- Hangs a wheel's drive servo under a steering servo in a small robot whose works should stay visible. Three a year, indoors.
- Datum: steering axis at the steering horn's lower face. "Behind" runs along the wheel's axle.
- Horn: 24 mm disc, M2.5 holes 9.5 mm each side of the axis, square to the axle. Its centre screw (5 mm head) is driven from below.
- Drive servo: 19.8 mm wide, centred, top 3 mm down, from 7.9 to 42.5 mm behind, its edges chamfered 0.7 mm. A bonded 1 mm stiffener lies on it. Its back face takes two M2 screws, 14.6 mm apart, 41 mm down.
- Sensor board: face 8.6 mm behind; M2 holes 25 mm to one side, 8.9 and 28.9 mm down, with solder joints between them.
- Battery pack on that side: face 10.9 mm from the centre line, middle 26.5 mm behind; it must not slide. Its wall gets a slot for the part, filed at assembly.
- Sensor plug: 11 × 4.5 mm, glued under the part with a long side toward the axis, its middle 9 mm ahead of the axis and 3.5 mm to the side away from the sensor board.
- Load: 18 N upward along the steering axis.
- Stay within 47 mm of the axis.

The part joins five neighbours in three planes, so one bent sheet does it. Clear polycarbonate keeps the works visible and bends hot without cracking. It is milled from 2 mm sheet, which with the 1 mm stiffener fills the 3 mm gap; a laser would char polycarbonate and could set it alight. The corners of the cable ties' notches are filed square.

An upright behind the servo takes its two screws. A shorter tab carries the sensor board, with a notch for the solder joints. Both bend down with a 2 mm inner radius. The board's holes are drilled after bending, in a jig on the servo's holes, because the bends would shift them.

Between horn and servo the load bends the sheet by 18 N × 7.9 mm = 142 N·mm. On 22.5 × 2 mm that is 9.5 MPa, which is low for polycarbonate.

Two 3 mm notches let cable ties lie close against the servo. A 3.5 mm tongue reaches 1.8 mm into the pack and stops it sliding. A 5.5 mm hole passes the centre screw's head. The nose's 15 mm radius leaves room for the plug beside it. The farthest corner lies 46.1 mm from the axis.

The model, in build123d:

```python
"""Module bracket.

The origin is on the steering axis at the sheet's lower face, 2 mm below the horn's. z points up, and behind is -x.
Names that end in _Z or _END are heights above the floor. The reader is the sensor board.
"""

from build123d import *

SERVO_FAR = 30.4
SERVO_W = 19.8
CASE_SCREW_X, CASE_SCREW_Y = (-7.6, 27.8), 7.3
HORN_FACE = 41.6
HORN_SCREW_R = 9.5
HORN_SCREW_ROOM = 5.5
TYRE_D = 58
WHEEL_W = 7
WHEEL_POCKET = 2.6
AXLE_Z = TYRE_D / 2
SERVO_BACK = WHEEL_POCKET - WHEEL_W / 2 - HORN_FACE
DOUBLER_T = 1
BRACKET_Z, BRACKET_T, BRACKET_BEND = AXLE_Z + SERVO_FAR + DOUBLER_T, 2, 2
NOSE_R, BRACKET_Y, UPRIGHT_END = 15, (-10.5, 12), 17.5
TAB_X, TAB_Y, TAB_END, TAB_NOTCH = -8.6, (-29, -14.7), 30, (5.5, 12.4)  # carries the reader
TONGUE_W = 3.5
TONGUE_Y = -12.7
TIE_X = -28
TIE_NOTCH = 3
READER_Y = -20.5
READER_Z = 43.5
READER_HOLES = [(-4.5, y) for y in (-10, 10)]
READER_HOLE = 2.2
CLEAR = {2: 2.4, 2.5: 2.9, 3: 3.4, 6: 6.2, 8: 8.4}
CUT = Mode.SUBTRACT


def spread(x0, x1, y0, y1):
    """A rectangle between two pairs of edges."""
    with BuildSketch(mode=Mode.PRIVATE) as s:
        Polygon((x0, y0), (x1, y0), (x1, y1), (x0, y1), align=None)
    return s.sketch


def flange_section(plane, t, r, reach):
    """A right-angle bend that starts at the plane's origin, on the sheet's inner face, and a leg that ends at y = reach."""
    with BuildSketch(plane, mode=Mode.PRIVATE) as s:
        with Locations((0, r)):
            Circle(r + t)
            Circle(r, mode=CUT)
        add(spread(0, r + t, -t, r), mode=Mode.INTERSECT)
        add(spread(r, r + t, r, reach))
    return s.sketch


TONGUE_X = TIE_X + TIE_NOTCH / 2
TAB_HOLES = [(READER_Y + y, READER_Z + z - BRACKET_Z) for y, z in READER_HOLES]


def bracket_base():
    back, tab = SERVO_BACK + BRACKET_BEND, TAB_X + BRACKET_BEND
    with BuildSketch(mode=Mode.PRIVATE) as s:
        Circle(NOSE_R)
        add(spread(back, tab, TAB_Y[0], BRACKET_Y[0]), mode=CUT)
        add(spread(back, 0, *BRACKET_Y))
        add(spread(tab, 0, TAB_Y[0], 0))
        with Locations((TIE_X, SERVO_W / 2 + 2), (TIE_X, -SERVO_W / 2 - 2)):
            Rectangle(TIE_NOTCH, 4, mode=CUT)
        add(spread(TONGUE_X, TONGUE_X + TONGUE_W, TONGUE_Y, 0))
        Circle(HORN_SCREW_ROOM / 2, mode=CUT)
        with PolarLocations(HORN_SCREW_R, 2, 90):
            Circle(CLEAR[2.5] / 2, mode=CUT)
    return s.sketch


with BuildPart() as bracket:
    extrude(bracket_base(), BRACKET_T, dir=(0, 0, 1))
    for x, (y0, y1), end in ((SERVO_BACK, BRACKET_Y, UPRIGHT_END), (TAB_X, TAB_Y, TAB_END)):
        side = Plane((x + BRACKET_BEND, y1, 0), x_dir=(-1, 0, 0), z_dir=(0, -1, 0))
        extrude(flange_section(side, BRACKET_T, BRACKET_BEND, BRACKET_Z - end), y1 - y0, dir=(0, -1, 0))
    with BuildSketch(Plane.YZ.offset(SERVO_BACK)):
        with Locations(*[(y, AXLE_Z + CASE_SCREW_X[0] - BRACKET_Z) for y in (-CASE_SCREW_Y, CASE_SCREW_Y)]):
            Circle(CLEAR[2] / 2)
    extrude(amount=-BRACKET_T, mode=CUT)
    with BuildSketch(Plane.YZ.offset(TAB_X)):
        with Locations((TAB_Y[0], READER_Z - BRACKET_Z)):
            RectangleRounded(2 * TAB_NOTCH[0], TAB_NOTCH[1], 1)  # for the reader's leads
        with Locations(*TAB_HOLES):
            Circle(READER_HOLE / 2)
    extrude(amount=-BRACKET_T, mode=CUT)

result = bracket.part
```
